A dark fascia is wanted round the touch screen on a mobile robot's flank. Positions are from the middle of the opening's lower edge.

- The opening is 197 mm wide between two painted covers, and 79 mm high up to a steel plate.
- Behind it stands a flat sheet-steel carrier. The covers' outer faces lie 1.5 mm in front of the carrier, and the fascia should be flush with them.
- The screen is 96 × 54 mm, centred 41 mm up. It comes through the carrier and ends 1.2 mm in front of it.
- No screws may show. The carrier bears any push on the fascia, up to 300 N from a leaning person.
- Wiped with a damp cloth; indoor use.
- 200 a year.

At 200 a year a flat part should need no tool. Black acrylic sheet, laser-cut, is dark right through, so scratches show less than on paint, and the beam leaves its edges polished.

The sheet is 1.5 mm thick, which brings its face level with the covers. Such thin acrylic would crack if it spanned a gap, but here it is bonded to the steel carrier over nearly its whole back. The bond also does away with screws.

It measures 196 × 78.5 mm. That leaves 0.5 mm at each side and at the top, for thermal growth and for the covers' tolerance. The window is 97 × 55 mm, 0.5 mm clear of the screen all round, and the screen ends 0.3 mm below the surface, safe from a flat object that slides past. Corners of 1 mm radius, inside and out, keep cracks from starting.

The part in CadQuery (millimetres):

```python
"""Display panel.

The origin is on the floor under the middle of the robot. The middle of the opening's lower edge
lies at (0, -325, 220), level with the covers' outer faces; z is up, and the panel's face looks toward -y.
"""

import cadquery as cq

SKIN = 1.5
SEAM = 0.5
FLANK_Y = 325
TIER_Z = 220
TOP_Z = 305
TOP_T = 6
CEILING_Z = TOP_Z - TOP_T
PANEL_W, SCREEN, SCREEN_Z = 196, (96, 54), 261

panel_top = CEILING_Z - SEAM

panel = (
    cq.Workplane("XZ", origin=(0, -FLANK_Y, 0))
    .moveTo(0, (TIER_Z + panel_top) / 2)
    .rect(PANEL_W, panel_top - TIER_Z)
    .moveTo(0, SCREEN_Z)
    .rect(SCREEN[0] + 1, SCREEN[1] + 1)
    .extrude(-SKIN)
    .edges("|Y")
    .fillet(1)
)

result = panel
```
